Each folding arm of our spraying drone swings on one pin, and we use 1,800 a year.

Datum: the outer face of the fork on its latch side. The fork is 58 mm across, with a reamed 10 mm hole through both cheeks and a 40.1 mm gap between them. In the gap sits the arm's knuckle, 40 mm over its two flanged bushes. The bushes have a 10 mm bore, and their middles lie 28 mm apart.

On the far face go a disc spring (8.4 mm bore, 2 mm thick) and an M8 lock nut 9.2 mm high. Tightened to 10 N m, they must draw the cheeks onto the bushes with about 5 kN, to give the fold some friction. The pin has to be held still from the datum side meanwhile.

The latch lever lies 2 to 10 mm above the datum face. When open, its edge must stop 7.5 mm from the pin's axis.

In flight the bushes press on the pin with 5 kN each, in opposite directions. Expect water and pesticide.

The opposed 5 kN loads bend the pin most at the bushes. The cheeks answer with about 2.9 kN, 10.5 mm away: 30 N m on a 10 mm pin, or 310 MPa, plus 64 MPa from the nut's pull. That calls for hardened steel, and the wet calls for stainless, so it is 420, turned, hardened, ground and passivated.

The shank is 9.96 mm, a sliding fit in the reamed cheeks and the bushes. It ends 57.5 mm under the head, just inside the 58 mm fork. The disc spring therefore bears on the cheek and not on a shoulder, and the nut really pinches the fork.

A grinding wheel can't cut a sharp corner between shank and head. It would leave a small radius, and with only 0.02 mm of room around the shank the head would ride on the edge of the reamed hole instead of lying on the cheek. So the shank has a turned relief right under the head, 2 mm wide and 0.2 mm deep, in which the wheel runs out. The relief's own corner may have a radius of 0.2 mm at most, or it would meet the hole's edge too. The 9.56 mm left there see 70 MPa from the nut's pull, and hardly any bending.

A 6.2 mm relief lets the M8 thread run out. At 5 kN it sees 166 MPa. The thread passes the nut by about 3 mm.

The head is 15 mm across and 8 mm high, which makes it the lever's stop. A broached 6 mm hexagon socket, 4.5 mm deep, takes the key that holds the pin.

The model, in OpenSCAD:

```openscad
/*
Hinge pin. A hexagon key holds it while its nut is set to 10 N m. Through the disc spring that draws the fork's cheeks onto the bushes' flanges,
with about 5 kN: the fold has some 6 N m of friction, which brakes a dropped arm before its stop and keeps a folded one from swinging.
*/

$fn = 96;
eps = 0.01;

PIN_HEAD = 15;

// Threads are drawn at their major diameter.
PIN_THREAD = [[3.2, -72.5], [4, -71.7], [4, -59.5]];
PIN_RELIEF = [[3.1, -59.5], [3.1, -57.5]];
PIN_SHANK = [[4.48, -57.5], [4.98, -57], [4.98, -2], [4.78, -2], [4.78, 0], [PIN_HEAD / 2, 0], [PIN_HEAD / 2, 8]];  // the grinding wheel runs out under the head; corner radius 0.2 at most
PIN_KEY = 6;
PIN_KEY_DEEP = 4.5;
PIN_PILOT = PIN_KEY + 0.1;
PIN_PILOT_DEEP = PIN_KEY_DEEP + 1;

top = PIN_SHANK[len(PIN_SHANK) - 1][1];


// A solid of revolution about z from [radius, z] corners.
module turned(profile) {
    rotate_extrude()
        polygon(profile);
}


difference() {
    turned(concat([[0, PIN_THREAD[0][1]]], PIN_THREAD, PIN_RELIEF, PIN_SHANK, [[0, top]]));

    translate([0, 0, top - PIN_PILOT_DEEP])
        cylinder(d = PIN_PILOT, h = PIN_PILOT_DEEP + eps);

    translate([0, 0, top - PIN_KEY_DEEP])
        cylinder(r = PIN_KEY / 2 / cos(30), h = PIN_KEY_DEEP + eps, $fn = 6);
}
```
